The side of a robot's elbow ends in a round opening that needs a cover. There are two elbow openings on the arm, so two covers a year. Take the opening's axis as z, with the housing's rim at z = 62, radius 54.

Behind the rim runs an inner lip of radius 49, its underside at z = 54. Its lower 5 mm is cut away over a width of 50 mm on the +y side, where a cable passes. No screws should show on the cover's flank. It may be released from inside, as the housing comes off first for service.

Inside one of the two, a circuit board of radius 40.5 reaches z = 86, and its plugs reach z = 96 within a radius of 38. The board gives off some heat.

On the end sits a separate round button, 63.6 across and 2 thick at its edge, which should lie sunk to its edge. A 2.9 mm tapping screw holds it, 24 mm off the axis toward -x, and enters the cover by 5 mm.

A turned shape with hooks, vents and an inner lug would need slides in a mould. For two pieces, nylon powder printing makes it directly, in PA12, smoothed and painted.

The cap starts flush at radius 54 and curves in to 35 at z = 106. With about 2.5 mm of wall it clears the board and its plugs.

Four fingers snap behind the lip. Each is 1.4 thick and spans 14° of arc, with a barb that hooks 0.8 mm under the lip and has 0.3 mm of play along the axis. Bent by 0.8 over about 8.3 mm, a finger strains by 1.5 · 1.4 · 0.8 / 8.3² = 2.4 %, which nylon bears for occasional fitting. They stand at 45° to the axes, so none falls into the lip's gap.

The button lies in a 64 mm recess, 2 deep, on a narrow ledge. A lug under the ledge has a 2.3 mm pilot hole for its screw. Four slots, 16 x 3, let warm air out.

CAD program (FreeCAD, mm):

```python
"""Elbow cap. Along z, the barrel's axis."""

import FreeCAD as App
import Part
from FreeCAD import Vector

ORIGIN = Vector(0, 0, 0)
UP = Vector(0, 0, 1)
DOWN = Vector(0, 0, -1)


def polyline(*points):
    """Straight lines through (r, z) points."""
    return Part.makePolygon([Vector(r, 0, z) for r, z in points])


def spline(*points):
    """A smooth curve through (r, z) points."""
    curve = Part.BSplineCurve()
    curve.interpolate([Vector(r, 0, z) for r, z in points])
    return curve.toShape()


WALL = 2.5  # printed shells


class ELBOW:
    bore = 54
    cap = 62
    cap_top = 106
    button = 32
    latch = 49
    cap_line = [(54, 62), (52.5, 76), (48, 90), (42, 100), (35, 106)]


BOSS_D = 10


class SNAP:  # four fingers, pressed free from inside once the barrel shell is off
    reach = 8
    barb = 0.8
    t = 1.4
    play = 0.3
    arc = 14


class BUTTON_SCREW:
    at = Vector(-24, 0, ELBOW.cap_top - 2)
    pilot = 2.3
    lug = 7


e, lip, ledge = ELBOW, ELBOW.latch - SNAP.play, ELBOW.cap - SNAP.reach - SNAP.play
profile = Part.Wire([
    spline(*e.cap_line),
    *polyline(e.cap_line[-1], (e.button, e.cap_top), (e.button, e.cap_top - 2), (e.button - 4, e.cap_top - 2), (e.button - 4, e.cap_top - 4), (e.button + 1.5, e.cap_top - 4)).Edges,
    spline((e.button + 1.5, e.cap_top - 4), *[(r - WALL, z - 1) for r, z in e.cap_line[-2:0:-1]], (e.bore - WALL, e.cap + 4)),
    *polyline((e.bore - WALL, e.cap + 4), (lip - SNAP.t, e.cap + 2), (lip - SNAP.t, e.cap), e.cap_line[0]).Edges,
])
cap = Part.Face(profile).revolve(ORIGIN, UP, 360)

finger = Part.Face(polyline((lip - SNAP.t, e.cap), (lip - SNAP.t, ledge - 3.5), (lip - 0.4, ledge - 3.5), (e.latch + SNAP.barb, ledge - 0.5), (e.latch + SNAP.barb, ledge), (lip, ledge), (lip, e.cap), (lip - SNAP.t, e.cap)))
finger = finger.revolve(ORIGIN, UP, SNAP.arc)
cap = cap.multiFuse([finger.rotated(ORIGIN, UP, 45 + 90 * k - SNAP.arc / 2) for k in range(4)])

vent = Part.makeBox(16, 10, 3, Vector(-8, e.bore - 2 - 5, e.cap + 9 - 1.5))
cap = cap.cut([vent.rotated(ORIGIN, UP, angle) for angle in (-48, -16, 16, 48)])  # vents

s = BUTTON_SCREW
lug_end = s.at.x + BOSS_D / 2
lug = Part.makeBox(lug_end + e.button, BOSS_D, s.lug, Vector(-e.button, -BOSS_D / 2, s.at.z - s.lug))
corners = [edge for edge in lug.Edges
           if abs(edge.CenterOfMass.x - lug_end) < 1e-6 and abs(abs(edge.CenterOfMass.y) - BOSS_D / 2) < 1e-6]
lug = lug.makeFillet(4, corners)
cap = cap.fuse(lug).removeSplitter()
cap = cap.cut(Part.makeCylinder(s.pilot / 2, s.lug, s.at, DOWN))

result = cap
Part.show(result)
```
